- Holds a 6.5 mm smooth-barrel sensor on top of a gripper body, aimed by hand at a passing flag.
- One M4 x 25 cap screw with a 9 mm washer, 0.8 thick, must do all the fastening. The body's thread is 12.5 deep.
- With the clamp in its working position, the sensor's axis lies level, 5.5 mm above the body.
- It must reach a line 10.5 mm to the side of the screw, with some adjustment back from there.
- The clamp must also swing about its screw.
- Light duty: the sensor's weight and a tug on its lead. Oil mist.
- Yearly need: 1,000.

One screw has to grip the barrel and hold the clamp down. I run it upright through a block with a level slit that also cuts the sensor's bore. Tightening closes the slit on the barrel and presses the block to the body. A 2 mm web at the closed end, cut to 0.85 mm by the screw's slot, is the hinge.

The bore is 9 mm from the screw, and a slot gives 1.5 mm of slide, which reaches the 10.5 mm line. The washer bridges the slot.

The block is 17.5 x 9 x 13.5 mm. The bore's axis is 5.5 mm from one face and 8 mm from the other, so turning the clamp over changes the sensor's height. With the washer, the screw still has 10.7 mm in the body.

It is milled in 7075-T6, which springs well at the web. The bore is reamed while the block is still closed, and the slit comes last.

CAD program (FreeCAD, mm):

```python
"""Sensor clamp. One screw, on the Z axis, holds the clamp to the body and draws its slit shut.
Drawn upside down: in the working position the face at z = CLAMP_HEIGHT lies on the body, and the face at z = 0 is under the washer."""

import FreeCAD as App
import Part
from FreeCAD import Vector

LEAD_IN = 0.3
SMALL_LEAD_IN = 0.2
CLAMP_LENGTH, CLAMP_WIDTH, CLAMP_HEIGHT = 17.5, 9, 13.5
CLAMP_HEEL = 4.5  # from the screw to the closed end
CLAMP_SLIDE = 1.5  # the screw's slot, under the washer
SENSOR_D, SENSOR_Y, SENSOR_Z = 6.5, 9, 8  # smooth-barrel inductive sensor, IEC 60947-5-2
SLIT, SLIT_WEB = 2, 2
WASHER_BORE = 4.3


def sensor_bore():
    """The sensor's bore through the clamp along X, with a 45 degree mouth at each end."""
    x, r = CLAMP_WIDTH / 2, SENSOR_D / 2
    outline = [
        (-x, 0),
        (x, 0),
        (x, r + LEAD_IN),
        (x - LEAD_IN, r),
        (-x + LEAD_IN, r),
        (-x, r + LEAD_IN),
        (-x, 0),
    ]
    profile = Part.makePolygon([Vector(px, SENSOR_Y + py, SENSOR_Z) for px, py in outline])
    return Part.Face(profile).revolve(Vector(0, SENSOR_Y, SENSOR_Z), Vector(1, 0, 0), 360)


def screw_slot():
    """The screw's slot through the clamp, from the Z axis towards the closed end."""
    r = WASHER_BORE / 2
    outline = Part.Wire([
        Part.Arc(Vector(r, 0, 0), Vector(0, r, 0), Vector(-r, 0, 0)).toShape(),
        Part.LineSegment(Vector(-r, 0, 0), Vector(-r, -CLAMP_SLIDE, 0)).toShape(),
        Part.Arc(Vector(-r, -CLAMP_SLIDE, 0), Vector(0, -CLAMP_SLIDE - r, 0), Vector(r, -CLAMP_SLIDE, 0)).toShape(),
        Part.LineSegment(Vector(r, -CLAMP_SLIDE, 0), Vector(r, 0, 0)).toShape(),
    ])
    return Part.Face(outline).extrude(Vector(0, 0, CLAMP_HEIGHT))


clamp = Part.makeBox(CLAMP_WIDTH, CLAMP_LENGTH, CLAMP_HEIGHT, Vector(-CLAMP_WIDTH / 2, -CLAMP_HEEL, 0))
clamp = clamp.cut(sensor_bore())
clamp = clamp.cut(screw_slot())

top = max(clamp.Faces, key=lambda f: f.CenterOfMass.z)
rim = [w for w in top.Wires if not w.isSame(top.OuterWire)][0]
clamp = clamp.makeChamfer(SMALL_LEAD_IN, rim.Edges)

slit = Part.makeBox(
    CLAMP_WIDTH, CLAMP_LENGTH, SLIT, Vector(-CLAMP_WIDTH / 2, SLIT_WEB - CLAMP_HEEL, SENSOR_Z - SLIT / 2)
)
clamp = clamp.cut(slit)

result = clamp
Part.show(result)
```
